Between a bearing holder's flange and the floor of its recess in an iron case goes a ring whose thickness decides how hard two taper bearings are pressed together. The holder is 78 mm across in the bore and 98 mm at the flange, and the recess is 98.5 mm wide; four M4 screws on a 90 mm circle pass through and clamp the joint, which is nominally 1.7 mm thick and adjusted unit by unit. It lies outside the oil seal, never moves, and 800 are used each year.

Thickness is the only working size, so the ring is laser cut from DC01 sheet and ground on both faces to the value measured at assembly, 1.7 mm nominal. Grinding it thinner lets the holder go deeper and raises the preload. A hard steel would bring nothing, since the faces are clamped and do not slide.

The outside is 98 mm, the same as the flange, which gives support across its full width and still drops into the recess. The bore is 79 mm and clears the holder by 0.5 mm all round. Four 4.3 mm holes pass the M4 screws. Plain round holes are enough, because the screws stay in place when the holder above is turned.

The model, in OpenSCAD:

```openscad
// Carrier shim. Ground at assembly to the thickness that preloads the input bearings

$fn = 192;

CARRIER_RIM_D = 98;
CARRIER_PCD = 90;
CARRIER_D = 78;
SHIM_T = 1.7;
SLOT_W = 4.3;

eps = 0.01;

module make_ring(bore, outside, width) {
    difference() {
        cylinder(d = outside, h = width);
        translate([0, 0, -eps])
            cylinder(d = bore, h = width + 2 * eps);
    }
}

module carrier_holes(count = 4) {
    for (i = [0 : count - 1])
        rotate([0, 0, i * 360 / count])
            translate([CARRIER_PCD / 2, 0, 0])
                children();
}

difference() {
    make_ring(CARRIER_D + 1, CARRIER_RIM_D, SHIM_T);
    carrier_holes()
        translate([0, 0, -eps])
            cylinder(d = SLOT_W, h = SHIM_T + 2 * eps);
}
```
